The owner lifts a robot vacuum's dust bin out by this cover and takes the cover off to empty it. Heights are above the floor; x and y are from the robot's centre, y to the rear.

The bin's rim lies at 61.4 mm. It is 98.6 mm wide from y = -24.3 to 2 and widens to 118.6 from y = 22 to 47. On each side three ribs, at y = 25, 31 and 37, reach out to x = ±66 and end below at 50 mm. The handle, 60 mm wide and 2.4 thick, turns on two 1.2 mm pins at y = 30, 64.7 mm high. It goes from folded forward to 5 degrees past upright. When it is folded, its finger ring, 27 mm across, lies at y = 13.

The well leaves 2.5 mm round the rim down to 57.5 mm, and side pockets to x = ±70.4, y = 2 to 43, down to 46 mm. The lid closes at 67.6 mm. Pull: 18 N. Yearly: 20,000.

It should open by hand hundreds of times and show the dust, so I mould it in smoked polycarbonate, 1.6 mm thick. A short skirt centres it round the rim.

One clip on each side carries three hooks that catch 0.8 mm under the bin's ribs. The arm is 1.4 mm thick and about 11.5 mm long, so the strain is 1.5 × 1.4 × 0.8 / 11.5² = 1.3 %, fit for repeated use. Ramps of 27 degrees let it snap shut. Slots above the hooks let the mould form their upper faces, and let the clip's root bend.

The handle's pins run in closed eyes, 3.2 mm thick, so the handle can't pop off at any angle. At 9 N each, the 1.1 mm over the hole shears at 1.3 MPa. Two ribs stop the handle past upright and a small post supports it folded. A 3 mm dish gives the finger room under the ring.

CAD program (CadQuery, mm):

```python
"""Bin cover."""

from math import atan2, copysign, cos, radians, sin, tan
import cadquery as cq

THIN = 1.6
RIB = 1.4
RIB_DRAFT = 0.6
BIN_HALF = [(49.3, -24.3, 6), (49.3, 2, 5), (59.3, 22, 5), (59.3, 47, 4)]
COVER_HALF = [(51.2, -26.2, 8), (51.2, 1), (61.2, 1, 3), (61.2, 48.9, 6)]
BIN_TOP = 61.4
STEP_Z = 57.5
CLIP_Y, CLIP_Z, CLIP_X, CLIP_CATCH, CLIP_W, CLIP_T, CLIP_RAMP = 31, 50, 66, 0.8, 20, 1.4, 27
CLIP_HOOKS, CLIP_HOOK_W = [CLIP_Y + 6 * k for k in (-1, 0, 1)], 3.6
HANDLE_Y, HANDLE_Z, HANDLE_R, HANDLE_T, HANDLE_UP = 30, 64.7, 30, 2.4, 95
RING_Y, RING_D, LUG_W, LUG_TOP = -17, 27, 3.2, 66.5
HANDLE_PIN = (1.2, 10)


def outline(points, z, inset=0.0):
    """A wire at height z through counterclockwise corners (x, y) or (x, y, radius), drawn in by inset."""
    p, arcs = [cq.Vector(q[0], q[1], z) for q in points], []
    for k, corner in enumerate(points):
        a, b = (p[k] - p[k - 1]).normalized(), (p[(k + 1) % len(p)] - p[k]).normalized()
        turn = atan2(a.cross(b).z, a.dot(b))
        here = p[k] + (b - a) * (inset / sin(turn))
        r = corner[2] - inset * copysign(1, turn) if len(corner) > 2 else 0.0
        reach = r * tan(abs(turn) / 2)
        middle = here + (b - a).normalized() * (r * (1 / cos(turn / 2) - 1))
        arcs.append((here - a * reach, middle, here + b * reach))
    edges = []
    for arc, following in zip(arcs, arcs[1:] + arcs[:1]):
        if (arc[2] - arc[0]).Length > 1e-6:
            edges.append(cq.Edge.makeThreePointArc(*arc))
        edges.append(cq.Edge.makeLine(arc[2], following[0]))
    return cq.Wire.assembleEdges(edges)


def span(x0, x1, y0, y1):
    return [(x0, y0), (x1, y0), (x1, y1), (x0, y1)]


def whole(half):
    """The symmetric outline of which half is the +x side."""
    return half + [(-p[0], *p[1:]) for p in reversed(half)]


def prism(points, z0, z1, draft=RIB_DRAFT, inset=0.0):
    """A drafted extrusion: full size at z0, narrower toward z1 (wider, if the draft is negative)."""
    ends = ((z0, inset), (z1, inset + abs(z1 - z0) * tan(radians(draft))))
    return cq.Workplane(obj=cq.Solid.makeLoft([outline(points, z, i) for z, i in ends], True))


def cone(at, d0, d1, z0, z1):
    way = cq.Vector(0, 0, 1 if z1 > z0 else -1)
    return cq.Workplane(obj=cq.Solid.makeCone(d0 / 2, d1 / 2, abs(z1 - z0), cq.Vector(at[0], at[1], z0), way))


def boss(at, d, root, tip, draft=RIB_DRAFT):
    """A drafted post or core pin that is d across at its tip."""
    return cone(at, d + 2 * abs(tip - root) * tan(radians(draft)), d, root, tip)


BIN_WALL = THIN
LUG_X = HANDLE_R + 0.2 + LUG_W
LUG_BORE = HANDLE_PIN[0] + 0.2

top, rest = BIN_TOP + BIN_WALL, HANDLE_Y + HANDLE_T / 2 + (LUG_TOP - HANDLE_Z) * tan(radians(HANDLE_UP - 90)) + RIB / 2 + 0.02
barb, arm, ramp = CLIP_X - CLIP_CATCH, CLIP_X + 1.1, 2.8

cover = (
    cq.Workplane("XY", origin=(0, 0, BIN_TOP))
    .add(outline(whole(COVER_HALF), BIN_TOP))
    .toPending()
    .extrude(BIN_WALL)
    .faces(">Z")
    .edges()
    .fillet(1)
)
pocket = prism(span(55, 65, CLIP_HOOKS[0] - 1.6, CLIP_HOOKS[-1] + 1.6), BIN_TOP, STEP_Z, -RIB_DRAFT)
cover = (
    cover.union(prism(whole(COVER_HALF), BIN_TOP, STEP_Z + 0.5))
    .cut(prism(whole(COVER_HALF), BIN_TOP, STEP_Z, -RIB_DRAFT, 1.7))
    .cut(prism(whole(BIN_HALF), BIN_TOP, STEP_Z, -RIB_DRAFT, -0.2))
    .cut(pocket)
    .cut(pocket.mirror("YZ"))
)

# Clips: three hooks with flat ramps under three slots, which also let the root bend
end = CLIP_Z - 0.6 - ramp
hook = [(barb, CLIP_Z - 0.05), (barb, CLIP_Z - 0.6), (barb + ramp * tan(radians(CLIP_RAMP)), end), (arm + 0.5, end), (arm + 0.5, CLIP_Z - 0.05)]
clip = (
    cq.Workplane("XY")
    .box(arm + CLIP_T - 60, CLIP_W, BIN_WALL, centered=(False, True, False))
    .translate((60, CLIP_Y, BIN_TOP))
    .union(prism(span(arm, arm + CLIP_T, CLIP_Y - CLIP_W / 2, CLIP_Y + CLIP_W / 2), BIN_TOP, end))
)
for y in CLIP_HOOKS:
    clip = clip.union(cq.Workplane("XZ", origin=(0, y, 0)).polyline(hook).close().extrude(CLIP_HOOK_W / 2, both=True))
for y in CLIP_HOOKS:
    window = span(COVER_HALF[-1][0] + 0.4, CLIP_X + 1.25, y - CLIP_HOOK_W / 2 - 0.2, y + CLIP_HOOK_W / 2 + 0.2)
    clip = clip.cut(prism(window, CLIP_Z - 0.05, BIN_TOP + 3, -RIB_DRAFT))

# Closed eyes for the handle, its stops (past upright, and folded), and a dish for the finger under its ring
eye = (
    cq.Workplane("YZ", origin=(LUG_X - LUG_W, 0, 0))
    .polyline([(HANDLE_Y - 3.2, top), (HANDLE_Y + 3.2, top), (HANDLE_Y + 2.8, LUG_TOP), (HANDLE_Y - 2.8, LUG_TOP)])
    .close()
    .moveTo(HANDLE_Y, HANDLE_Z)
    .circle(LUG_BORE / 2)
    .extrude(LUG_W)
    .faces(">X")
    .edges("%CIRCLE")
    .chamfer(0.2)
    .edges("|X and >Z")
    .fillet(2)
)
stop = prism(span(6, 20, rest - RIB / 2, rest + RIB / 2), LUG_TOP, top, -RIB_DRAFT)
for part in (clip, eye, stop):
    cover = cover.union(part).union(part.mirror("YZ"))
cover = (
    cover.union(boss((0, HANDLE_Y - HANDLE_R - 2.2), 3, top, HANDLE_Z - HANDLE_T / 2))
    .union(cone((0, HANDLE_Y + RING_Y), RING_D - 1.6, RING_D - 11, BIN_TOP, BIN_TOP - 3))
    .cut(cone((0, HANDLE_Y + RING_Y), RING_D - 2.6, RING_D - 12, top, top - 3))
)

result = cover
```
